This part ties together the wheels, upright and platform of a hand trolley for a pool robot. Measure from the floor midway under the wheel axle. The 12 mm axle lies 95 mm up, and the wheels' inner faces are 183 mm each side of the middle. A column, open at the rear and 67.5 mm wide there, leans forward 7.4 degrees; its rear edge is 94 mm ahead of the axle at height 280. Two 4.8 × 16 thread-forming screws enter from the front at heights 280 and 335, through a 3 mm seat 18 mm ahead of that edge. The platform's deck has its underside at height 76 and starts 163 mm ahead; four such screws come down through it, 146 mm each side, 180 and 212 mm ahead. A user pulls the column back with 80 N at height 1,025, and the tipped platform carries 75 N centred 340 mm ahead. It lives outdoors by a pool; 20,000 are needed a year.

The part has to turn two bending loads, from column and platform, into the axle, so I make it one deep shell in glass-filled polypropylene, injection moulded. The grade must be UV-stabilised, since plain polypropylene turns brittle in the sun. Walls are 3 mm, open to the rear, with upright and cross ribs that thin toward the rear: 2.1 mm at the front wall, 1.7 mm at the floor of the column's recess and 1.1 mm at their free edges.

Two prongs, 50 wide and 47 mm high, reach under the deck. At their roots the tipped robot puts about 10 Nm on each, only 1.3 MPa in a 3 mm box, so stiffness sets their depth. Their tips are cored from below round the screw bosses, which needs slides.

The column sits in a 22 mm recess on two bosses 18 mm high. Pulled back, it bears on the tower's top edge and loads the lower screw with about 700 N; 13 mm of thread takes that at about 4 MPa in shear. Round bosses carry the axle out to 0.3 mm from each wheel, which keeps its overhang short.

CAD program (CadQuery, mm):

```python
"""Tower. x runs across, y to the rear and z up from the floor; the origin lies 184 mm ahead of the wheel axle."""

import math
import cadquery as cq

HEAVY = 3
DRAFT, FINE = 1, 0.6  # degrees: walls, and ribs and bores
HEAVY_BLEND = 1.5
RIB_BLEND = 0.8
TIGHT_BLEND = 0.6
SIDES = (1, -1)
FAR = 600  # length of trimming cuts
BIG = (4.8, 16, 3.8, 5.3, 10)
FORK_REAR = 21
PRONG, PRONG_ROOT, PRONG_TIP, PRONG_SCREWS = (121, 171, 30, 77.3), 118, -45, [(146, -28), (146, 4)]
LEAN = 0.13
COLUMN_TOP = 720
COLUMN_Y = -17
COLUMN_HALF = 32
COLUMN_DEPTH = 50
COLUMN_SCREWS = (280, 335)
TOWER = [(173, 26, 10), (173, 200, 300), (155, 318, 62), (60, 356, 200)]
TOWER_RECESS = [(136, 110, 20), (129, 306, 44), (40, 334, 100)]
TOWER_PROUD, TOWER_CREASE, TOWER_BACK = 22, 44, [(86, 380), (122, 295, 200), (176, 190, 200), (216, 95, 40), (198, 32), (198, 10)]
CADDY_AXLE, AXLE_D = (184, 95), 12
TYRE_X = 183


def tan(degrees):
    return math.tan(math.radians(degrees))


def spot(axis, u, v, level):
    return cq.Vector(*{"z": (u, v, level), "x": (level, u, v), "y": (u, level, v)}[axis])


def both(half):
    """A symmetric outline from its right half."""
    return [*half, *((-p[0], *p[1:]) for p in reversed(half) if p[0])]


def pairs(*points):
    return [(side * p[0], *p[1:]) for p in points for side in SIDES]


def span(u0, u1, v0, v1, r=0):
    return [(u0, v0, r), (u1, v0, r), (u1, v1, r), (u0, v1, r)]


def outline(points, level=0, axis="z", inset=0, lean=0):
    """The edges of an outline, drawn in by inset; its level rises by lean for each mm of v."""
    flat = [cq.Vector(p[0], p[1], 0) for p in points]
    hand = math.copysign(1, sum(a.cross(b).z for a, b in zip(flat, flat[1:] + flat[:1])))
    place = lambda p: spot(axis, p.x, p.y, level + lean * p.y)
    bends = []
    for k, p in enumerate(flat):
        come, go = (p - flat[k - 1]).normalized(), (flat[(k + 1) % len(flat)] - p).normalized()
        bend = math.atan2(come.cross(go).z, come.dot(go))
        left = cq.Vector(-come.y - go.y, come.x + go.x, 0).normalized()
        p = p + left * (hand * inset / math.cos(bend / 2))
        r = max(points[k][2] - inset * hand * math.copysign(1, bend), 0.4) if len(points[k]) > 2 and points[k][2] else 0
        reach = r * math.tan(abs(bend) / 2)
        bends.append((p - come * reach, p + left * math.copysign(r / math.cos(bend / 2) - r, bend), p + go * reach))
    edges = []
    for (start, middle, end), after in zip(bends, bends[1:] + bends[:1]):
        if (end - start).Length > 1e-6:
            edges.append(cq.Edge.makeThreePointArc(place(start), place(middle), place(end)))
        if (after[0] - end).Length > 1e-6:
            edges.append(cq.Edge.makeLine(place(end), place(after[0])))
    return edges


def ruled(*outlines):
    """A ruled loft through outlines with like corners."""
    return cq.Solid.makeLoft([cq.Wire.assembleEdges(edges) for edges in outlines], True)


def through(start, end):
    """A solid between two straight-edged outlines with like corners, with flat sides."""
    wires = [cq.Wire.assembleEdges(start), cq.Wire.assembleEdges(end)]
    for a, b in zip(start, end):
        wires.append(cq.Wire.makePolygon([a.startPoint(), a.endPoint(), b.endPoint(), b.startPoint()], close=True))
    return cq.Solid.makeSolid(cq.Shell.makeShell([cq.Face.makeFromWires(wire) for wire in wires]))


def pad(points, a, b, axis="z", draft=FINE, inset=0, lean=0):
    """A prism from level a to b that narrows toward b by its draft."""
    start = outline(points, a, axis, inset, lean)
    if not draft:
        return cq.Solid.extrudeLinear(cq.Wire.assembleEdges(start), [], spot(axis, 0, 0, b - a))
    end = outline(points, b, axis, inset + abs(b - a) * tan(draft), lean)
    rounded = all(len(p) > 2 and p[2] for p in points)
    return ruled(start, end) if rounded else through(start, end)


def boss(at, d, a, b, axis="z", draft=FINE):
    """A round boss or core pin of diameter d at level a that narrows toward b."""
    foot, way = spot(axis, at[0], at[1], a), spot(axis, 0, 0, b - a)
    if not draft:
        return cq.Solid.makeCylinder(d / 2, abs(b - a), foot, way)
    return cq.Solid.makeCone(d / 2, d / 2 - abs(b - a) * tan(draft), abs(b - a), foot, way)


def rod(at, d, a, b, axis="z"):
    return boss(at, d, a, b, axis, 0)


def slab(x0, x1, y0, y1, z0, z1):
    return pad(span(x0, x1, y0, y1), z0, z1, draft=0)


def across(points, half=FAR):
    """A side view (y, z) carried through the whole width."""
    return pad(points, -half, half, "x", 0)


def group(*solids):
    return cq.Workplane().newObject(solids)


def corners(part, way, where):
    """The sharp inside (way -1) or outside (way 1) edges of a part whose middles pass a test."""
    sides = {}
    for face in part.Faces():
        for edge in face.Edges():
            sides.setdefault(edge.hashCode(), (edge, []))[1].append(face)
    found = []
    for edge, faces in sides.values():
        if len(faces) != 2:
            continue
        at = edge.positionAt(0.5)
        if not where(at):
            continue
        a, b = [face.normalAt(at) for face in faces]
        if math.degrees(a.getAngle(b)) <= 30:
            continue
        # a short step from the edge into the first face
        step = a.cross(edge.tangentAt(0.5)).normalized() * 0.01
        ahead, behind = [faces[0].distance(cq.Vertex.makeVertex(*p.toTuple())) for p in (at + step, at - step)]
        if ahead > behind:
            step = step * -1
        if way * step.dot(b) < 0:
            found.append(edge)
    return found


def blend(piece, radius, where=lambda at: True):
    """Rounds a piece's inside corners."""
    return piece.newObject(corners(piece.val(), -1, where)).fillet(radius)


def blend_room(room, radius, where=lambda at: True):
    """Rounds the edges of a room, which are the inside corners of the piece that it is cut from."""
    return room.newObject(corners(room.val(), 1, where)).fillet(radius)


def prong_top(y):
    return PRONG[3] - (PRONG_ROOT - y) * tan(FINE)


def column_front(z):
    return COLUMN_Y + LEAN * (COLUMN_TOP - z)


def prongs(inset=0):
    return [pad(span(side * PRONG[0], side * PRONG[1], *PRONG[2:], 8), PRONG_ROOT, PRONG_SCREWS[1][1] + 14 if inset else PRONG_TIP, "y", FINE, inset) for side in SIDES]


def tower_body(inset=0):
    back = column_front(0) + COLUMN_DEPTH
    front = back - TOWER_PROUD
    ring = lambda points, y, off: outline(both(points), y, "y", off, -LEAN)
    shell = ruled(
        ring(TOWER, front + inset, 6 + inset / 2),
        ring(TOWER, front + 8 + inset / 2, inset),
        *(ring(TOWER, front + y + inset / 2, inset - out) for y, out in ((TOWER_CREASE, 0.6), (TOWER_CREASE + 2, 2), (160 + inset, 160 * tan(1.5)))),
    )
    recess = ruled(ring(TOWER_RECESS, front - 1, -6 - inset), ring(TOWER_RECESS, back + inset, -inset))
    column = pad(both([(COLUMN_HALF + 3, 300), (COLUMN_HALF + 3, 400)]), back + inset, front - 2, "y", -DRAFT, -inset, -LEAN)
    return cq.Workplane(obj=shell).cut(recess).cut(column).union(group(*prongs(inset)))


def prong_pocket(side):
    """The tip of a prong is cored from below, round its two screw bosses."""
    plan = span(side * (PRONG[0] + 4.5), side * (PRONG[1] - 4.5), PRONG_TIP + HEAVY, PRONG_SCREWS[1][1] + 11, 3)
    room = cq.Workplane(obj=pad(plan, PRONG[2] - 1, prong_top(PRONG_TIP) - HEAVY))
    room = blend_room(room, HEAVY_BLEND, lambda at: at.z > PRONG[2])
    return room.intersect(pad(span(side * PRONG[0], side * PRONG[1], -FAR, PRONG[3], 8), PRONG_ROOT, PRONG_TIP, "y", FINE, HEAVY))


def tower_trim():
    return across([(TOWER_BACK[0][0], FAR), *TOWER_BACK, (TOWER_BACK[-1][0], -FAR), (FAR, -FAR), (FAR, FAR)])


def make_tower():
    floor = lambda z: column_front(z) + COLUMN_DEPTH
    back, inside = floor(0), lambda at: at.y < CADDY_AXLE[0]

    room = blend_room(tower_body(HEAVY), HEAVY_BLEND, inside)
    room = room.cut(group(*(pad(span(x - 1.1, x + 1.1, 10, 380), back - TOWER_PROUD, back + 32, "y", lean=-LEAN) for x in (-100, -45, 0, 45, 100))))
    room = blend_room(room, RIB_BLEND, inside)
    room = room.cut(group(*(pad(span(-half, half, z - 1.1, z + 1.1), back - TOWER_PROUD - 1, back + 28, "y", lean=-LEAN) for half, heights in ((190, (150, 240)), (45, COLUMN_SCREWS)) for z in heights)))
    room = blend_room(room, TIGHT_BLEND, lambda at: inside(at) and at.y < floor(at.z) + 27 and at.z < sum(COLUMN_SCREWS) / 2)

    tower = blend(tower_body(), HEAVY_BLEND, lambda at: abs(at.y - floor(at.z)) < 0.1 and at.z > PRONG[3])  # the recess' floor
    face = pad(span(-FAR, FAR, 0, TOWER_RECESS[0][1]), back - TOWER_PROUD, FAR, "y", 0, lean=-LEAN)
    roots = blend(cq.Workplane(obj=face).union(group(*prongs())), HEAVY_BLEND)
    tower = tower.union(roots.intersect(slab(6 - TOWER[0][0], TOWER[0][0] - 6, FORK_REAR, PRONG_ROOT, TOWER[0][1] + 6, PRONG[3] + 4)))
    tower = tower.cut(group(*(prong_pocket(side).val() for side in SIDES)))
    tower = tower.union(group(
        *(boss(at, BIG[4], prong_top(at[1]) - 1, PRONG[3] - 17) for at in pairs(*PRONG_SCREWS)),
        *(boss((0, z), BIG[4] + 0.4, floor(z) + 1.5, floor(z) - 18, "y") for z in COLUMN_SCREWS),
        *(boss(CADDY_AXLE, AXLE_D + 7, side * 172, side * (TYRE_X - 0.3), "x") for side in SIDES),
    ))
    tower = tower.cut(room)
    return tower.cut(group(
        tower_trim(),
        rod(CADDY_AXLE, AXLE_D + 0.1, -TYRE_X, TYRE_X, "x"),
        *(boss(at, BIG[2] + 0.3, PRONG[3] - 18, PRONG[3]) for at in pairs(*PRONG_SCREWS)),
        *(rod((0, z), BIG[2], floor(z) + 5, floor(z) - 19, "y") for z in COLUMN_SCREWS),
    ))


result = make_tower()
```
